This part closes a pressure regulator's valve chamber from below, guides the poppet and carries the filter element. Depths are below the 12 mm valve seat.

The chamber is threaded M24×1.5 from 18 mm up to 7 mm. The poppet's 16 mm head, underside at 3.3 mm when shut, must stop after 3.5 mm. Its 11.7 mm piston ends at 15.3 mm and has an O-ring at 12.3 mm. That ring must run at the seat's diameter, so that supply forces cancel. Outlet air fills the space under the piston, where a 6.5 mm spring stands at 25.5 mm.

Clamp a ring, 24.2 mm inside and 10 mm high, against the chamber's mouth. Below hangs the element, 29/23 mm, on an M5 stud. Its clean air rises through this part to the seat's 86 mm² opening.

Supply is 20 bar, outlet possibly zero. Yearly need: 20,000.

The cap has to be a thread, a cylinder and an air passage at once. I mould it in acetal, which does not rust in wet air, as a threaded sleeve with a cup inside it on three ribs.

The cup's drafted bore measures 12.04 to 11.98 mm where the O-ring runs, which matches the seat. The cup's rim stands 6.8 mm below the seat and stops the poppet there. With 20 bar outside and none inside, the 1.5 mm wall sees 2.0 × 7.55/1.5 = 10 MPa.

Between cup and sleeve about 93 mm² stays open after the ribs, more than at the seat. The sleeve engages 9 mm of thread.

A 30 mm flange clamps the ring above it and seats the element below, which a 22.8 mm spigot centres. The 11 mm hexagon takes a socket spanner and holds the stud. The 2.5 mm floor above it separates the stud's hole from the outlet air in the cup.

CAD program (CadQuery, mm):

```python
"""Valve cap. A threaded sleeve; three ribs carry the cup that guides the poppet.

z points up from the flange's upper face, which lies 28 mm below the valve seat.
CAP_Z and POPPET_Z count from a level 11 mm above the seat.
"""

from math import cos, radians, tan
import cadquery as cq

DEEP_DRAFT = 0.55
SEAT_D = 12
STROKE = 3
CAP_THREAD = 24
CAP_Z = -39
CAP_SLEEVE_H = 19
CAP_FLOOR = 2.5
CAP_HEXAGON = 11
POPPET_Z = -12.3
POPPET_T = 2
OVERTRAVEL = 0.5
ELEMENT_BORE = 23
STUD_D = 5
STUD_BOSS_L = 12


def lean(length, angle=DEEP_DRAFT):
    return abs(length) * tan(radians(angle))


def turned(*outline):
    """Revolves an outline of (r, z) about z."""
    return cq.Workplane("XZ").polyline(outline).close().revolve(360, (0, 0, 0), (0, 1, 0))


def peg(d, start, end, taper=0):
    """A round boss or hole along z, d across at its start and narrowing toward its end."""
    return turned((0, start), (d / 2, start), (d / 2 - lean(end - start, taper), end), (0, end))


r, cup, spigot = CAP_THREAD / 2, POPPET_Z - POPPET_T - STROKE - OVERTRAVEL - CAP_Z, ELEMENT_BORE / 2 - 0.1

sleeve = turned((9.6, 0), (9.8, CAP_SLEEVE_H), (r, CAP_SLEEVE_H), (r, 0), (15, 0), (14.9, -CAP_FLOOR), (spigot, -CAP_FLOOR), (spigot - 0.1, -5.5), (9.7, -5.5))
ribs = cq.Workplane("XY").polarArray(8.6, 60, 360, 3).rect(3.4, 1.8).extrude(15, taper=DEEP_DRAFT)

# for a socket spanner
hexagon = (
    cq.Workplane("XY")
    .polygon(6, CAP_HEXAGON / cos(radians(30)))
    .extrude(STUD_BOSS_L, taper=DEEP_DRAFT)
    .mirror("XY")
)

result = (
    sleeve
    .union(ribs)
    .union(peg(15.4, 0, cup, DEEP_DRAFT))
    .cut(peg(SEAT_D + 0.15, cup, CAP_FLOOR, DEEP_DRAFT))
    .cut(peg(SEAT_D + 0.9, cup, cup - 2, 20))
    .union(hexagon)
    .cut(peg(STUD_D, 0, -STUD_BOSS_L))
)
```
